- Closes the open side of a flat gear case on a robot's wrist, and keeps grease in and weld dust out.
- Datum: first gear's axis on the case's rim; the second gear's axis lies 128 mm along x.
- Case: rounded at both ends, 168 mm wide, with a rim 15 mm wide round the gear rooms.
- Screws, M6, on radius 76.5: round the first axis from 72° to 288° every 36°; round the second at ±20°, ±60°, ±90° and ±120°. The last six pass through the case into the housing behind.
- Inside: screw heads on the turning gears end 2 mm below the rim.
- Outside: knocks from fixtures and hot spatter. No working load.
- Removed to reach the gears.
- Forty a year.

Only 2 mm separate this cover from turning screw heads, so it must stay flat and may have nothing on its inner side. A plain plate does that.

I take 3 mm mild steel. It is about three times as stiff as aluminium of the same thickness, and spatter doesn't harm it. Paint protects the outside.

The outline is the case's own: a slot shape 168 mm wide on centres of 128. Cover and case then end flush, with no lip to catch a hose. Fifteen clearance holes of 6.6 mm follow the rim. They stand 40 to 66 mm apart, close enough to press a flat plate onto the rim all the way round. That keeps weld dust out, but not grease in: laser-cut sheet is never quite flat, and grease creeps through a dry joint between the screws. So the cover goes on with a thin bead of silicone flange sealant, which fills such gaps. It is laid on the rim inside the ring of screws, where 4.2 mm are left between the gear rooms and the holes. Whoever opens the case scrapes off the old bead and lays a new one.

The part has no bends or threads. It is cut by laser and tumbled, which takes the edge off for the hands that will remove it.

The model, in CadQuery:

```python
"""Spur cover."""

import math
import cadquery as cq

CLEARANCE = {3: 3.2, 4: 4.5, 6: 6.6, 8: 9, 10: 11, 12: 13.5, 16: 17.5, 20: 22, 24: 25}


def polar(radius, angle):
    return radius * math.cos(math.radians(angle)), radius * math.sin(math.radians(angle))


CROSS_MODULE, CROSS_TEETH = 2, 64
CROSS_X = CROSS_MODULE * (CROSS_TEETH + CROSS_TEETH) / 2
SPUR_CASE_D = 168
SPUR_COVER_T = 3
SPUR_LONG = [(CROSS_X + x, way * y) for x, y in (polar(76.5, a) for a in (60, 90, 120)) for way in (1, -1)]
SPUR_SHORT = [polar(76.5, a) for a in range(72, 289, 36)] + [(CROSS_X + x, y) for x, y in (polar(76.5, a) for a in (-20, 20))]


# Goes on with a thin bead of silicone flange sealant on the case's rim, inside the screws
def make_spur_cover():
    return (
        cq.Workplane("XY")
        .center(CROSS_X / 2, 0)
        .slot2D(CROSS_X + SPUR_CASE_D, SPUR_CASE_D)
        .extrude(SPUR_COVER_T)
        .faces(">Z")
        .workplane(origin=(0, 0, 0))
        .pushPoints(SPUR_LONG + SPUR_SHORT)
        .hole(CLEARANCE[6])
    )


result = make_spur_cover()
```
